We need the outer cover for one side of a hammer's handle. It gives the hand its grip and hides pin ends and rivet heads; a steel liner beneath carries the loads.

Datum: butt screw axis on the liner's outer face, x toward the head, y toward the spine. The second screw is at (103.5, -1). Both are M4, with heads 8.6 mm across and 1.7 mm high, and run into 6 mm spigots that stand 0.6 mm off the liner. The screws must clamp the cover.

Also to be covered:
- pin ends, 1.35 mm proud: 4 mm at (10.5, 2.6); 3 mm at (40, 12.3) and (47, 10.5)
- rivet heads, 6.4 × 0.8 mm, at (80.5, 4) and (108.7, 7.2)

Follow the liner's edge, including its two finger scallops on the poll side, but leave its spine strip bare from x = 67 to 108. Nothing may stand more than 3.8 mm off the liner. Expect sweat, rain and knocks; the colour is dark. Quantity: 100,000 a year.

The liner takes the load, so this cover can be light: A380 aluminium, die-cast and painted black. The plate is 2.7 mm thick.

The screw seats are 9.6 mm wide and 1.6 mm deep. They leave a 1.1 mm floor, more than the spigot's 0.6 mm, so the screw head pulls on the cover and never lands on the spigot. The 6.3 mm hole clears the spigot.

Blind pockets in the flat inner face take the pin ends, 1.65 mm deep, and the rivet heads, 1 mm deep. Neither breaks through: at least 0.9 mm of metal remains, between the pocket of the 3 mm pin at (40, 12.3) and the rim's bevel, and 1 mm where an outside recess lies over a rivet pocket.

The rim has 3 degrees of draft so that the casting leaves the die, and a 1.1 mm bevel for the hand. The screw seats, holes and pockets have 3 degrees too, since straight walls would grip the die's cores. They widen toward their mouths from the sizes given here: the seats to 9.8 mm, and the screw holes from 6.3 mm at the liner to 6.4 mm at the seat's floor.

A shallow scoop, 1.6 mm deep, and five small recesses, 0.7 mm deep, give grip. The scoop runs out over the poll-side rim and, for about 13 mm of the finger scallop nearer the butt, cuts the rim's bevel away whole. Alone, it would leave a square edge under the finger, 1.1 mm off the liner at its lowest. So a second 45-degree bevel, at least 0.4 mm wide, takes that edge off and runs into the rim's bevel toward the butt. Below it, the rim still stands upright for 0.6 mm or more.

The model, in CadQuery:

```python
"""Front scale.

x runs toward the butt here, with the butt screw at (157, 0): it is 157 less the brief's x. y is the brief's.
z = 0 is the liner's outer face, and z rises away from the liner.
"""

import cadquery as cq

HEAD_SCREW, PIVOT = (53.5, -1), (157, 0)
SHIM_T, END_PLAY = 0.2, 0.1  # each washer or divider beside the folding tools, and the play left between the liners
STRIP_T, HOLDER_T, PLIER_T = 1.8, 2.2, 4
LAYERS = STRIP_T, HOLDER_T, STRIP_T, PLIER_T, STRIP_T  # the tools that fold between the two liners: saw, bit holder, opener, pliers, knife
GAP = sum(LAYERS) + (len(LAYERS) + 1) * SHIM_T + END_PLAY
WIRE_H = 3.2
WIRE_Y = 5.8
WIRE_PIN_X = 110
PIN_D = 4
LOCK_PIN_D = 3
PIN_L = 18
STOP_PIN, LOCK_PIN, SPRING_PIN = (146.5, 2.6), (117, 12.3), (WIRE_PIN_X, WIRE_Y + WIRE_H + LOCK_PIN_D / 2)
PINS = [(STOP_PIN, PIN_D), (LOCK_PIN, LOCK_PIN_D), (SPRING_PIN, LOCK_PIN_D)]
RECESS = 0.7
HEAD_RIVETS = [(48.3, 7.2), (76.5, 4)]
HEAD_RIVET_HEAD = (6.4, 0.8)
LINER_T, SCALE_T, BEVEL, DRAFT, HANDLE_CORNER = 1.2, 2.7, 1.1, 3, 1.5
HANDLE = [(41, 16.7), (49, 16.7), (52.2, 10.4), (84.5, 10.4), (90.5, 17), (163, 13.2), (162.3, -14.2, 20), (152.7, -14.2),
          (125.6, -11, -18), (83.7, -10.4, -45), (52.7, -10.4), (41, 16.7, 33)]
SCOOP_AT, SCOOP_ANGLE, SCOOP_L, SCOOP_R, SCOOP_DEPTH = (131.5, -5.8), -21, 51, 16, 1.6
LIP_AT, LIP_R = (137, -20.3), 13.4  # a cone in the finger scallop, with its radius at z = 0; it bevels the edge between scoop and rim
GRIP_AT, GRIP_STEP, GRIP, GRIP_ANGLE = (135.3, 10.2), (6.4, -0.8), (6, 3), 60
DASH_AT, DASH_STEP, DASH, DASH_ANGLE = (45.5, 12), (1.3, -3.6), (4.4, 2), 5
SEAT_D, SEAT_DEPTH = 9.6, 1.6
SPIGOT_D = 6


def outline(points, corner):
    """The face inside an outline, with its corners rounded."""
    wire = cq.Workplane("XY").moveTo(*points[0])
    for x, y, *r in points[1:]:
        wire = wire.radiusArc((x, y), r[0]) if r else wire.lineTo(x, y)
    return cq.Sketch().face(wire.close().val()).vertices().fillet(corner)


def row(at, step, n):
    return [(at[0] + i * step[0], at[1] + i * step[1]) for i in range(n)]


def core(at, d, z, length):
    """A core of the die: d across at z, its narrow end, and wider by the draft toward its mouth."""
    return cq.Workplane("XY", origin=(*at, z)).circle(d / 2).extrude(length, taper=-DRAFT)


POCKETS = [*[(at, d + 0.6, (PIN_L + 0.6 - GAP) / 2 - LINER_T) for at, d in PINS],
           *[(at, HEAD_RIVET_HEAD[0] + 0.6, HEAD_RIVET_HEAD[1] + 0.2) for at in HEAD_RIVETS]]  # for pin ends and rivet heads

ball = cq.Workplane("XY").sphere(1).rotate((0, 0, 0), (0, 1, 0), -90)
stretch = cq.Matrix([[SCOOP_L, 0, 0, 0], [0, SCOOP_R, 0, 0], [0, 0, SCOOP_R, 0]])
scoop = (
    cq.Workplane(obj=ball.val().transformGeometry(stretch))
    .rotate((0, 0, 0), (0, 0, 1), SCOOP_ANGLE)
    .translate((*SCOOP_AT, SCALE_T - SCOOP_DEPTH + SCOOP_R))
)
lip = cq.Workplane(obj=cq.Solid.makeCone(LIP_R, LIP_R + 2 * SCALE_T, 2 * SCALE_T, cq.Vector(*LIP_AT, 0)))  # 45 degrees

top = cq.Workplane("XY", origin=(0, 0, SCALE_T))
grips = top.pushPoints(row(GRIP_AT, GRIP_STEP, 3)).slot2D(*GRIP, GRIP_ANGLE).extrude(-RECESS, taper=30)
dashes = (
    cq.Workplane("XY", origin=(0, 0, SCALE_T))
    .pushPoints(row(DASH_AT, DASH_STEP, 2))
    .slot2D(*DASH, DASH_ANGLE)
    .extrude(-RECESS, taper=30)
)

plate = (
    cq.Workplane("XY")
    .placeSketch(outline(HANDLE, HANDLE_CORNER))
    .extrude(SCALE_T, taper=DRAFT)
    .faces(">Z").edges().chamfer(BEVEL)
    .cut(scoop)
    .cut(lip)
    .cut(grips)
    .cut(dashes)
)
for at in (HEAD_SCREW, PIVOT):  # the hole and its seat both open outward
    plate = plate.cut(core(at, SPIGOT_D + 0.3, 0, SCALE_T)).cut(core(at, SEAT_D, SCALE_T - SEAT_DEPTH, SCALE_T))
for at, d, depth in POCKETS:  # these open toward the liner
    plate = plate.cut(core(at, d, depth, -SCALE_T))

result = plate
```
